Where a 3.5 mm steel axle leaves the plastic hull of a toy tank, it needs a bearing, 400,000 of them a year. Measured outward from the hull's side face, the bearing sits in a round-bottomed slot 5.04 mm wide whose support starts 3 mm inside the face; the upper hull closes the slot, and the wheel's rotating hub, 6.6 mm across, begins 1.4 mm outside. The axle turns at about 67 rpm on dusty floors, and a fall can load the bearing with 88 N.

A steel axle running straight in the hull would wear its slot oval, so a metal sleeve goes between them. Brass C260 runs well on steel and is soft enough to head cold, flange and all, which suits 400,000 a year better than turning.

The sleeve is 5 mm across and 3 mm long, to fill the supported part of the slot. A 3.6 mm bore leaves 0.1 mm of play and a 0.7 mm wall. The bore runs on through the flange, so the axle has 4 mm of bearing: 88 / (3.5 × 4) ≈ 6 MPa in a fall.

The flange, 6.8 mm across and 1 mm thick, stops the bush against the hull's face and gives the wheel's hub brass to rub on, with 0.4 mm left between them. The inner end has a 0.3 mm chamfer to lead it into the slot from the side.

The part in CadQuery (millimetres):

```python
"""Axle bush."""

import cadquery as cq

GEAR_PLAY = 0.1
AXLE_D = 3.5
POINT = 0.3  # the chamfer on the sleeve's inner end
BUSH_BORE, BUSH_D, BUSH_L, BUSH_FLANGE_D, BUSH_FLANGE_T = AXLE_D + GEAR_PLAY, 5, 3, 6.8, 1

bush = (
    cq.Workplane("XY")
    .circle(BUSH_FLANGE_D / 2)
    .extrude(BUSH_FLANGE_T)
    .faces("<Z")
    .workplane()
    .circle(BUSH_D / 2)
    .extrude(BUSH_L)
    .faces("<Z")
    .edges()
    .chamfer(POINT)
    .faces(">Z")
    .workplane()
    .hole(BUSH_BORE)
    .faces(">Z")
    .edges()
    .fillet(0.25)
)

result = bush
```
